- Closes the open end of a handle on a chest press and keeps the rubber grip from creeping off.
- Handle: steel tube, 32 mm outside, 2.5 mm wall. It sticks out 15 mm beyond the grip.
- Grip: rubber sleeve, 40 mm outside, which butts against this part.
- Load: at worst the whole push of one hand, 410 N, along the tube.
- Hands slide over it all day, with sweat and disinfectant. It must come off when a grip is replaced.
- Four to a machine, 1,200 a year.

A worn grip has to be changed, so the cap can't be welded or glued. I turn it from 6061 aluminium, which stands up to sweat and needs no paint that could chip under the hand.

The blind bore is 32.5 mm, a slip fit on the tube, and 15 mm deep. The tube's end therefore bottoms in it just as the rim meets the rubber. At 45 mm outside, the rim stands 2.5 mm proud of the grip all round and backs it fully.

That leaves a wall of 6.25 mm, enough for one radial M5 set screw 6 mm long to sit below the surface, halfway along the bore. The closed end is 6 mm thick, with a 3 mm radius on its outer edge for the palm. The set screw's hold against 410 N is to be tested.

The part in CadQuery (millimetres):

```python
"""End cap."""

import cadquery as cq

SLIP = 0.5
HANDLE_D = 32
END_CAP = (45, 21)
END_CAP_DEEP = 15

END_CAP_SCREW = (5, 10)  # diameter, depth

bore, r, length = (HANDLE_D + SLIP) / 2, END_CAP[0] / 2, END_CAP[1]

cap = (
    cq.Workplane("XY")
    .circle(r)
    .extrude(length)
    .edges("<Z")
    .fillet(1)
    .edges(">Z")
    .fillet(3)
    .faces("<Z")
    .workplane(origin=(0, 0, 0))
    .hole(2 * bore, END_CAP_DEEP)
)

screw_d, screw_depth = END_CAP_SCREW
screw = (
    cq.Workplane("YZ", origin=(r, 0, END_CAP_DEEP / 2))
    .circle(screw_d / 2)
    .extrude(-screw_depth)
)

result = cap.cut(screw)
```
